- Turns the nut of a robot's lift screw by belt: 3,300 rpm, 2.9 N m at the peak.
- Datum: the nut's lower end face, on its axis.
- Nut: Ø39.5 outside, six M5 threads 11 mm deep on a 31 mm circle.
- A Ø20 shaft slides and turns through the middle.
- Belt: 3GT, 9 mm wide, its middle 9.5 mm below the datum, from a 32-tooth pulley that turns 1.5 times as fast.
- A 1.5 mm flange ring with a Ø42.6 hole and Ø50 outside is to be fixed for good on the belt's nut side.
- Room: a Ø56 bore surrounds the upper part. Another wheel begins 17 mm below the datum; it is hollow to Ø46.
- Quantity: 400 a year.

At 1.5:1 the wheel has 48 teeth. Bought 3GT bar in 6061 brings them ready-made, so the work is turning and drilling, then hard anodising.

A 2 mm deep Ø39.5 recess centres the wheel on the nut. The belt's teeth take the lower 10 mm. Above them the part is turned to Ø42.4, under the grooves' roots, as a seat for the flange ring, with a groove behind which a bead is rolled up to lock it. The Ø50 ring then turns 3 mm clear of the bore round it.

Six 5.5 mm holes go right through, so long M5 screws clamp the wheel from below. Their heads dip into the next wheel's hollow, and the wheel itself ends 2.5 mm above that one. The Ø22 bore clears the shaft by 1 mm all round.

The part in CadQuery (millimetres):

```python
"""Screw nut pulley."""

import math
import cadquery as cq

CLEAR = {3: 3.4, 4: 4.5, 5: 5.5, 8: 9.0}
LEAD_IN = 0.5

SCREW_NUT_BODY = 39.5
SCREW_NUT_PULLEY_CIRCLE = 31

BELT_PITCH = 3
PITCH_LINE = 0.38
FLANK_R, FLANK_OFFSET, CREST_R = 1.52, 0.61, 0.85  # the 3GT tooth, 1.14 high
FACE_W = 10
TIP_R = 0.3
GUIDE_T = 1.5
BEAD_H, BEAD_W = 0.5, 0.6  # the bead that is rolled up behind the flange ring, out of a groove of that size
HIGH_BELT_Z = 51.5
SCREW_NUT_END = 96 - 30
TEETH = 48
START = HIGH_BELT_Z - SCREW_NUT_END
PLAY = 0.05  # of the grooves round the belt's tooth
TIP_D = TEETH * BELT_PITCH / math.pi - 2 * PITCH_LINE

NUT_PILOT = 2
QUILL_PASS = 22
GUIDE_SEAT = 42.4
GUIDE_AT = START + FACE_W


def polar(radius, angle):
    return cq.Vector(radius * math.cos(angle), radius * math.sin(angle))


def arc_middle(centre, radius, start, end):
    return centre + ((start + end) * 0.5 - centre).normalized() * radius


def teeth_outline():
    """Points along the toothed section: ends and middles of its arcs in turn."""
    tip_r = TIP_D / 2
    flank_r, crest_r = FLANK_R + PLAY, CREST_R + PLAY

    # half of the groove that lies on +x
    flank_centre = cq.Vector(tip_r, -FLANK_OFFSET)
    crest_x = tip_r - math.sqrt((flank_r - crest_r) ** 2 - FLANK_OFFSET**2)
    crest_end = flank_centre + (cq.Vector(crest_x, 0) - flank_centre).normalized() * flank_r

    # the rounded corner between the flank and the tip
    reach, inner = flank_centre.Length, tip_r - TIP_R
    tip_angle = math.acos((reach**2 + inner**2 - (flank_r + TIP_R) ** 2) / (2 * reach * inner)) - math.atan2(FLANK_OFFSET, tip_r)
    corner_centre = polar(inner, tip_angle)
    flank_end = flank_centre + (corner_centre - flank_centre).normalized() * flank_r
    tip_start = polar(tip_r, tip_angle)

    upper = [
        crest_end,
        arc_middle(flank_centre, flank_r, crest_end, flank_end),
        flank_end,
        arc_middle(corner_centre, TIP_R, flank_end, tip_start),
        tip_start,
    ]
    lower = [cq.Vector(p.x, -p.y) for p in reversed(upper)]
    pitch = lower + [cq.Vector(crest_x - crest_r, 0)] + upper + [polar(tip_r, math.pi / TEETH)]

    outline = []
    for k in range(TEETH):
        a = 2 * math.pi * k / TEETH
        outline += [(p.x * math.cos(a) - p.y * math.sin(a), p.x * math.sin(a) + p.y * math.cos(a)) for p in pitch]
    return outline


def groove_ring():
    """What lies outside the teeth."""
    outline = teeth_outline()
    ring = cq.Workplane("XY", origin=(0, 0, START)).circle(TIP_D / 2 + 1).moveTo(*outline[0])
    for middle, end in zip(outline[1::2], outline[2::2] + outline[:1]):
        ring = ring.threePointArc(middle, end)
    return ring.close().extrude(FACE_W)


tip_r, seat_r = TIP_D / 2, GUIDE_SEAT / 2
bore_r, body_r = QUILL_PASS / 2, SCREW_NUT_BODY / 2
bead_z = GUIDE_AT + GUIDE_T

# the rim stands LEAD_IN proud of the tips, until the grooves are cut
section = [
    (tip_r - LEAD_IN, START),
    (tip_r + LEAD_IN, START + 2 * LEAD_IN),
    (tip_r + LEAD_IN, GUIDE_AT - 2 * LEAD_IN),
    (tip_r - LEAD_IN, GUIDE_AT),
    (seat_r, GUIDE_AT),
    # bead and groove
    (seat_r, bead_z),
    (seat_r + BEAD_H, bead_z),
    (seat_r + BEAD_H, bead_z + BEAD_W),
    (seat_r - BEAD_H, bead_z + BEAD_W),
    (seat_r - BEAD_H, bead_z + 2 * BEAD_W),
    (seat_r, bead_z + 2 * BEAD_W),
    (seat_r, NUT_PILOT - LEAD_IN),
    (seat_r - LEAD_IN, NUT_PILOT),
    # inside
    (body_r + LEAD_IN, NUT_PILOT),
    (body_r, NUT_PILOT - LEAD_IN),
    (body_r, 0),
    (bore_r + LEAD_IN, 0),
    (bore_r, -LEAD_IN),
    (bore_r, START + LEAD_IN),
    (bore_r + LEAD_IN, START),
]

screw_holes = (
    cq.Workplane("XY", origin=(0, 0, START))
    .polarArray(SCREW_NUT_PULLEY_CIRCLE / 2, 0, 360, 6)
    .circle(CLEAR[5] / 2)
    .extrude(-START)
)

result = (
    cq.Workplane("XZ")
    .polyline(section)
    .close()
    .revolve(360, (0, 0, 0), (0, 1, 0))
    .cut(groove_ring())
    .cut(screw_holes)
)
```
